Our robot's 165 mm pneumatic tyre sits on a rim split at the wheel's mid-plane. The rim is too low to hold the tyre's bead sideways, so each half needs a ring that does.

Measure from the mid-plane. The rim's seat is 72 in diameter and runs out to 20.5. There a lip of 78 begins, and it ends at 23, the rim's outer face. The tyre's side lies flat against your part at 18.5 and needs support up to a diameter of about 98. Nothing may stand out past 23. Design for 3 bar in the tyre, with wet and salted streets. The ring shows, so it should look clean. With two a wheel and four wheels, that is 1,200 a year.

At 3 bar the ring bears the pressure on the tyre's side from the seat out to the tyre's widest circle, at a diameter of about 122. That pushes it outward with about 0.3 MPa × 7,620 mm² = 2.3 kN. The rim's lip can take that if the ring goes on from the inner side and hooks behind it.

So the ring is stepped. Its bore of 71.92 presses on the 72 seat for 1.5 mm, and a counterbore of 78.4 then swallows the 2.5 mm lip. The total of 4.5 fills the space from 18.5 to 23 and ends flush with the rim. The shoulder between bore and lip carries the 2.3 kN at under 4 MPa.

Every surface is round, so I turn it from 6061-T6, then tumble and anodise it against salt. The outside is 98 with a 1 mm chamfer on the visible edge, and a 0.5 mm lead-in starts the press fit. The outer edge on the tyre's side has a turned radius of 1 mm, because the tyre bends outward just there and flexes at every turn. Tumbling takes off little more than the burr, and an edge left that sharp would chafe the tyre. The flat face ends at 96, and the radius supports the tyre from there to 98.

The model, in FreeCAD:

```python
"""Bead ring. Z runs outward from the face against the tyre, which lies 18.5 from the wheel's mid-plane."""

import FreeCAD as App
import Part
from FreeCAD import Vector

LEAD = 0.5
RIM_D = 72
RIM_LIP_D = 78
RIM_LIP = 2.5
RING_D, RING_T, RING_PRESS = 98, 4.5, 0.08


def turned(*corners):
    """Revolves corners (diameter, z) about Z."""
    points = [Vector(d / 2, 0, z) for d, z in corners]
    face = Part.Face(Part.makePolygon(points + points[:1]))
    return face.revolve(Vector(0, 0, 0), Vector(0, 0, 1), 360)


RING_BORE, RING_STEP = RIM_D - RING_PRESS, RING_T - RIM_LIP
RING_OUTSIDE = [(RING_D - 2, RING_T), (RING_D, RING_T - 1), (RING_D, 0)]
RING_INSIDE = [(RIM_LIP_D + 0.4, RING_T), (RIM_LIP_D + 0.4, RING_STEP), (RING_BORE + 1, RING_STEP), (RING_BORE, RING_STEP - LEAD), (RING_BORE, 0)]


def make_bead_ring():
    ring = turned(*RING_OUTSIDE, *reversed(RING_INSIDE))
    rim = [
        e for e in ring.Edges
        if isinstance(e.Curve, Part.Circle)
        and abs(e.Curve.Radius - RING_D / 2) < 1e-6
        and abs(e.Curve.Center.z) < 1e-6
    ]
    return ring.makeFillet(1, rim)  # the tyre flexes over the rounded edge


result = make_bead_ring()
Part.show(result)
```
